The front half of a tilting camera pod is wanted for a toy quadcopter. Take the tilt axis as datum, with x along it, y up and z forwards. The pod hangs between cheeks at x ±13.5 on split pins of 3.5 mm, whose barbs catch inside at x ±8.8. An O-ring of 6 x 1 mm on each side, squeezed to 0.8 mm, gives the friction. Stop ribs 2 mm wide meet the pod's top and bottom 8 mm ahead of the axis. Inside goes a camera module with a base of 8 x 8 x 3 mm and a barrel of 4.2 x 1.6 mm, and the back half joins at z 0 with two 1.4 mm screws from behind. The face should look like a three-lens phone camera, though one lens works, and the glass must not touch the ground in a fall. Volume: 200,000 a year.

Splitting the pod on its tilt axis lets both halves mould without cores across the pivot, so each carries half of every trunnion and half of the 3.6 mm pin hole. The trunnions are 10 mm across and end at x ±12.7, which leaves 0.8 mm to the cheek for the O-ring. A 6 mm collar keeps each ring central.

The ABS shell is 21.2 mm wide, about 18 mm high and reaches 10 mm forwards. The module's base rests against the inside of the 2.3 mm face, at z 7.7. Its barrel ends at z 9.3, so the glass stays 0.7 mm behind the front and the rim takes the knock.

The working lens sits low in the middle, 3.3 mm below the axis. Two dummy lenses above it, each in a round recess 1.2 mm deep, complete the look. Screw bosses pass the joint by 0.8 mm and locate the back half. Sixteen dimples on the top need the mould's one slide.

CAD program (CadQuery, mm):

```python
"""Camera front."""

import math
import cadquery as cq

WALL = 1.0
DRAFT = 1.0                      # degrees, on shell and bosses; 0.6 of it on trunnion ends and pilot holes, none on the collars' ends, the dimples and the shallow lens recesses, rings and barrel hole
LEAN = math.tan(math.radians(DRAFT))
PLAY = 0.1                       # between mouldings that are fast to each other
LEAD_IN = 0.3
SIDES = (1, -1)                  # left, right
FAR = 80                         # a cutter of this size reaches past any piece

SMALL_SCREW = (4, 1.1, 3.2)      # length, pilot, boss; thread-forming, cross head
PILOT_DEPTH = 0.8
CAMERA_FACE = [(7, -8.7, 1.6), (10.6, 1.5, 3), (10.6, 9.2, 1.8)]
CAMERA_BODY = [(9.6, -8.7, 1.8), (10.6, 1.5, 3), (10.6, 9.2, 1.8)]        # the section at the axis
CAMERA_FRONT, CAMERA_FACE_WALL = 10.0, 2.3
DUMMY_LENS, LENS_AT, LENS_RINGS = (5.1, 5.0), (0, -3.3), (6.6, 4.6, 2.6)
LENS_RECESS, LENS_RECESS_DEPTH = [(5.9, -7.5, 0.8), (8.6, 0.6, 0.8)], 1.2
CAMERA_DIMPLES, DIMPLE = [(x * 1.8 - 6.3, z) for x in range(8) for z in (4.6, 7)], (1.0, 0.35)
CAMERA_SCREW = (5, 4.3)
CAMERA_MODULE = (8.0, 3.0, 4.2, 1.6)                       # base, its height, barrel, its height
TRUNNION_D = 10.0
TRUNNION_X = 12.7
CHEEK_X = 13.5
PIVOT_D = 3.5
O_RING = (6, 1.0)                                          # friction rings, squeezed by a fifth between trunnion and cheek


def both(half):
    """A symmetric outline from its half at +x, which runs from bottom to top."""
    return [*half, *((-x, y, radius) for x, y, radius in reversed(half))]


def corner_ways(corners):
    """Each corner (x, y, radius) of an anticlockwise outline, with the directions into and out of it."""
    spots = [cq.Vector(x, y, 0) for x, y, _ in corners]
    return [(p, c[2], (p - spots[k - 1]).normalized(), (spots[(k + 1) % len(spots)] - p).normalized())
            for k, (p, c) in enumerate(zip(spots, corners))]


def inset(corners, by):
    """The outline moved inwards; its round corners keep their centres."""
    moved = []
    for p, radius, a, b in corner_ways(corners):
        q = p + cq.Vector(-a.y - b.y, a.x + b.x, 0) * (by / (1 + a.dot(b)))
        moved.append((q.x, q.y, radius - by))
    return moved


def outline(corners, z=0):
    """The closed wire of an outline at height z."""
    turns, edges = [], []
    for p, radius, a, b in corner_ways(corners):
        p, half = p + cq.Vector(0, 0, z), a.getAngle(b) / 2
        leg = radius * math.tan(half)
        turns.append((p - a * leg, p + (b - a).normalized() * (radius / math.cos(half) - radius), p + b * leg))
    for (start, middle, end), (following, _, _) in zip(turns, turns[1:] + turns[:1]):
        edges.append(cq.Edge.makeThreePointArc(start, middle, end))
        edges.append(cq.Edge.makeLine(end, following))
    return cq.Wire.assembleEdges(edges)


def pairs(spot):
    return [(side * spot[0], spot[1]) for side in SIDES]


def camera_form(depth=0.0):
    """The front half as one solid. With a depth: the room inside it, not yet closed by the face wall."""
    body, face = (inset(both(half), 1.2 * depth) for half in (CAMERA_BODY, CAMERA_FACE))
    sections = [outline(inset(section, LEAN * z), z) for section, z in ((body, -depth), (face, CAMERA_FRONT))]
    return cq.Workplane(obj=cq.Solid.makeLoft(sections, True))


def trunnions():
    """One half of both trunnions, each with a collar that centres its friction ring."""
    tip = TRUNNION_X - 0.6 * LEAN * TRUNNION_D
    barrel = (
        cq.Workplane("XZ")
        .polyline([(-TRUNNION_X, 0), (TRUNNION_X, 0), (tip, TRUNNION_D), (-tip, TRUNNION_D)])
        .close()
        .extrude(FAR, both=True)
        .intersect(cq.Workplane("YZ").circle(TRUNNION_D / 2).extrude(TRUNNION_X, both=True))
    )
    collar = (
        cq.Workplane("YZ")
        .circle(O_RING[0] / 2)
        .extrude(CHEEK_X - LEAD_IN, both=True)
        .intersect(cq.Workplane("XY").rect(FAR, FAR).extrude(FAR))
    )
    return barrel.union(collar)


inner, recess = CAMERA_FRONT - CAMERA_FACE_WALL, CAMERA_FRONT - LENS_RECESS_DEPTH
outer_ring, inner_ring, pupil = LENS_RINGS

room = camera_form(WALL).intersect(
    cq.Workplane("XY", origin=(0, 0, inner)).rect(FAR, FAR).extrude(-FAR)
)
front = (
    camera_form()
    .edges(">Z")
    .chamfer(0.5)
    .union(trunnions())
    .cut(room)
    .cut(cq.Workplane("YZ").circle((PIVOT_D + PLAY) / 2).extrude(FAR, both=True))
)

top = CAMERA_FACE[-1][1]
for x, z in CAMERA_DIMPLES:
    floor = top - LEAN * z - DIMPLE[1]
    front = front.cut(cq.Workplane("XZ", origin=(x, floor, z)).circle(DIMPLE[0] / 2).extrude(-FAR))

# lens recesses, with the rings that stand in them
front = (
    front
    .cut(cq.Workplane("XY").add(outline(both(LENS_RECESS), CAMERA_FRONT)).toPending().extrude(-LENS_RECESS_DEPTH))
    .cut(
        cq.Workplane("XY", origin=(0, 0, CAMERA_FRONT))
        .pushPoints(pairs(DUMMY_LENS))
        .circle(outer_ring / 2)
        .extrude(-LENS_RECESS_DEPTH)
    )
    .union(
        cq.Workplane("XY", origin=(0, 0, recess))
        .pushPoints(pairs(DUMMY_LENS))
        .circle(inner_ring / 2)
        .circle(pupil / 2)
        .extrude(0.8)
    )
    .union(cq.Workplane("XY", origin=(*LENS_AT, recess)).circle(outer_ring / 2).extrude(0.8))
    .cut(cq.Workplane("XY", origin=(*LENS_AT, 0)).circle(CAMERA_MODULE[2] / 2 + PLAY).extrude(FAR))
)

# drafted screw bosses, and the drafted holes in which the screws form their thread
screw_length, screw_pilot, screw_boss = SMALL_SCREW
height = inner + 0.5 + PILOT_DEPTH
boss = cq.Workplane(
    obj=cq.Solid.makeCone(screw_boss / 2, screw_boss / 2 + LEAN * height, height, cq.Vector(0, 0, -PILOT_DEPTH))
)
taper = 0.6 * LEAN * (screw_length + PILOT_DEPTH) / 2
pilot = (
    cq.Workplane("XZ")
    .polyline([
        (0, -PILOT_DEPTH - 1),
        (screw_pilot / 2 + 0.2, -PILOT_DEPTH - 1),
        (screw_pilot / 2 + 0.2, -PILOT_DEPTH),
        (screw_pilot / 2 + taper, -PILOT_DEPTH + 0.2),
        (screw_pilot / 2 - taper, screw_length),
        (0, screw_length),
    ])
    .close()
    .revolve(360, (0, 0, 0), (0, 1, 0))
)
for x, y in pairs(CAMERA_SCREW):
    front = front.union(boss.translate((x, y, 0))).cut(pilot.translate((x, y, 0)))

result = front
```
